A child starts a toy robot by pressing a button in a small sensor. This piece closes the sensor's case. Datum: middle of the case's rim, z outward, y along the case.

- The case is 16 x 48 mm outside, 12.8 x 44.8 mm inside.
- The board's top is at z = -3.9. It must be clamped at (0, ±18), where the case has pilot holes below it for 2.2 x 9.5 mm tapping screws with 4.2 mm heads.
- The button, 4.4 x 12 mm, stands at y = -6 and tops out at z = 6.5. Its flange, 6 x 15 mm, lies between z = 1.1 and 2.3; it travels 0.25 mm and must not fall out.
- Three 1.2 mm wires at 2.54 mm pitch leave at y = 7. A soft block on them, 10 mm wide, reaches z = -0.1 and must be held down.
- 20,000 a year.

The flange needs room above the rim, while the wires' block has to be held at the rim. A 2 mm plate with a hollow ridge does both.

The ridge is 9.5 mm wide and rises to z = 4.5, so the button stands 2 mm proud. Its hollow is 6.9 mm wide and reaches z = 2.9. The flange fits in with 0.6 mm of play and can't pass the 4.8 x 12.4 mm opening. The 10 mm block is wider than the hollow, so the plate catches it on both sides. The wires leave through a 6.7 x 1.6 mm slot.

Two bosses reach down to the board and clamp it under the screws, whose heads are sunk. The hollow is 30 mm long and ends in these bosses, so no thin fin of mould steel stands beside them. A recess 1 mm deep round each one limits sink. Two rails locate the cover inside the case. It is ABS, moulded with a straight pull.

CAD program (FreeCAD, mm):

```python
"""Sensor cover."""

import math

import FreeCAD as App
import Part
from FreeCAD import Vector

CELL = 16  # width of the case, and a third of its length
EDGE = 0.25  # chamfer round the top of the ridge
CORNER = 0.5
DRAFT = 1
RIB_DRAFT = 0.6
LIP_H = 1.6
RIB = 1.3
SCREW_CLEAR = 2.4
HEAD_CLEAR = 4.8
HEAD_BOSS = 7.4
BOARD_T = 1.6
SENSOR_H, SENSOR_WALL = 12.5, 1.6
COVER_T, RIDGE_W, RIDGE_H = 2, 9.5, 2.5
SENSOR_BOARD_Z = 7
SENSOR_SCREWS, SENSOR_SEAT = (-18, 18), 11.6
RIDGE_ROOM = 30  # length of the ridge's hollow; it ends in the screw bosses, which join the walls fully
BOSS_MOAT = (9.6, 1)  # diameter and depth of the recess round each of those bosses, against sink
LEAD_SLOT = (6.7, 1.6)
SENSOR_PADS_Y = 7
TACT_Y = -6
BUTTON = (4.4, 12)


def discs(diameter, root, tip, places=((0, 0),), draft=DRAFT):
    """Round bodies from height root to height tip, narrowing toward the tip."""
    height = abs(tip - root)
    radius = diameter / 2
    tip_radius = radius - height * math.tan(math.radians(draft))
    direction = Vector(0, 0, 1 if tip > root else -1)
    return [Part.makeCone(radius, tip_radius, height, Vector(x, y, root), direction) for x, y in places]


def rounded_rectangle(length, width, radius, centre):
    a, b = length / 2 - radius, width / 2 - radius
    corners = [(a, b, 0), (-a, b, 90), (-a, -b, 180), (a, -b, 270)]
    arcs = [
        Part.makeCircle(radius, centre + Vector(x, y, 0), Vector(0, 0, 1), angle, angle + 90)
        for x, y, angle in corners
    ]
    edges = []
    for arc, following in zip(arcs, arcs[1:] + arcs[:1]):
        edges += [arc, Part.makeLine(arc.Vertexes[-1].Point, following.Vertexes[0].Point)]
    return Part.Wire(edges)


def pads(length, width, radius, root, tip, places=((0, 0),)):
    """Rounded rectangular bodies from height root to height tip, narrowing toward the tip."""
    inset = abs(tip - root) * math.tan(math.radians(DRAFT))
    bodies = []
    for x, y in places:
        wide = rounded_rectangle(length, width, radius, Vector(x, y, root))
        narrow = rounded_rectangle(length - 2 * inset, width - 2 * inset, radius - inset, Vector(x, y, tip))
        bodies.append(Part.makeLoft([wide, narrow], True, True))
    return bodies


def screw_wells(part, places, floor, foot, seat, outside):
    """Bosses from the floor down to foot, sunk from outside to the seat of the screw's head."""
    part = part.fuse(discs(HEAD_BOSS, floor, foot, places, RIB_DRAFT)).removeSplitter()
    part = part.cut(discs(HEAD_CLEAR, outside, seat, places, RIB_DRAFT))
    return part.cut([
        Part.makeCylinder(SCREW_CLEAR / 2, seat - foot + 0.5, Vector(x, y, seat), Vector(0, 0, -1))
        for x, y in places
    ])


SENSOR_POSTS = [(0, y) for y in SENSOR_SCREWS]
SENSOR_BOARD_TOP = SENSOR_BOARD_Z + BOARD_T
RIDGE_TOP = COVER_T + RIDGE_H

roof, foot, seat = RIDGE_TOP - SENSOR_WALL, SENSOR_BOARD_TOP - SENSOR_H, SENSOR_SEAT - SENSOR_H
cover = pads(CELL, 3 * CELL, CORNER + 0.3, 0, COVER_T)[0]
cover = cover.fuse(pads(RIDGE_W, 3 * CELL - 0.4, CORNER, COVER_T, RIDGE_TOP)).removeSplitter()
cover = cover.makeChamfer(EDGE, [e for e in cover.Edges if e.CenterOfMass.z > RIDGE_TOP - 0.01])
cover = cover.cut(pads(RIDGE_W - 2 * RIB, RIDGE_ROOM, CORNER, 0, roof))
rails = [(side * (CELL / 2 - SENSOR_WALL - 0.7), 0) for side in (-1, 1)]  # locate the cover in the case
cover = cover.fuse(pads(1.1, 3 * CELL - 2 * SENSOR_WALL - 0.3, CORNER, 0, -LIP_H, rails)).removeSplitter()
cover = cover.cut(discs(BOSS_MOAT[0], 0, BOSS_MOAT[1], SENSOR_POSTS))
cover = screw_wells(cover, SENSOR_POSTS, roof, foot, seat, RIDGE_TOP)
cover = cover.cut(pads(BUTTON[0] + 0.4, BUTTON[1] + 0.4, 1.7, RIDGE_TOP, roof - 0.1, [(0, TACT_Y)]))
cover = cover.cut(pads(*LEAD_SLOT, CORNER, RIDGE_TOP, roof - 0.1, [(0, SENSOR_PADS_Y)]))

result = cover.removeSplitter()
Part.show(result)
```
